A safety scanner sits at the truck's rear in a hood that is open at the top. Close that top, so that dust, drips and dropped screws stay off the scanner.

The hood is a U of 3 mm steel sheet, 100 mm wide outside, with outer corners of R16 at its rear end. Its upper edge starts at that end, level for 19 mm, then climbs 37 mm over the next 69 mm to the truck's body. The scanner's top is 10 mm below the level part, and that gap must stay. Nobody needs to open the lid: the whole hood comes off with its screws. People will rest a hand on it, or a boot. One per truck, 200 a year.

The hood's edge already has a slope of 28 degrees, and a cover that follows it sheds whatever falls on it away from the truck. So the lid is one strip of 2 mm S235 sheet with a single fold, where the level part meets the slope. The fold has a 6 mm outer radius.

Its underside lies on the hood's edge and all of its thickness is above, so the 10 mm over the scanner stay free. It is as wide as the hood, 100 mm, and its two free corners are cut to the same R16. The edges then line up, and the joint can be welded and dressed.

The spans are short and three sides rest on the hood, so 2 mm is enough for a hand or a boot. The lid is painted together with the hood.

The part in FreeCAD (millimetres):

```python
"""Scanner lid."""

from math import atan2, cos, sin, tan
import FreeCAD as App
import Part
from FreeCAD import Vector

REAR_Y = -8


def strip(path, t, x):
    """The section of a bent sheet: path is one face, the other lies t to its left."""
    (front_y, front_z), (bend_y, bend_z, r), (rear_y, rear_z) = path
    angle = atan2(rear_z - bend_z, rear_y - bend_y)
    centre = Vector(x, bend_y - r * tan(angle / 2), bend_z + r)

    def on_bend(radius, a):
        return centre + Vector(0, radius * sin(a), -radius * cos(a))

    front = Vector(x, front_y, front_z)
    front_top = front + Vector(0, 0, t)
    rear = Vector(x, rear_y, rear_z)
    rear_top = rear + Vector(0, -t * sin(angle), t * cos(angle))
    lower = [on_bend(r, a) for a in (0, angle / 2, angle)]
    upper = [on_bend(r - t, a) for a in (angle, angle / 2, 0)]
    curves = [
        Part.LineSegment(front, lower[0]),
        Part.Arc(*lower),
        Part.LineSegment(lower[2], rear),
        Part.LineSegment(rear, rear_top),
        Part.LineSegment(rear_top, upper[0]),
        Part.Arc(*upper),
        Part.LineSegment(upper[2], front_top),
        Part.LineSegment(front_top, front),
    ]
    return Part.Face(Part.Wire([c.toShape() for c in curves]))


HOOD_SLOPE = [(-97, 237), (-78, 237, 6), (REAR_Y - 1, 274)]

part = strip(HOOD_SLOPE, 2, -50).extrude(Vector(100, 0, 0))

# Round the two front corners
corners = [
    e for e in part.Edges
    if abs(e.CenterOfMass.y + 97) < 0.01 and abs(abs(e.CenterOfMass.x) - 50) < 0.01
]
part = part.makeFillet(16, corners)

result = part
Part.show(result)
```
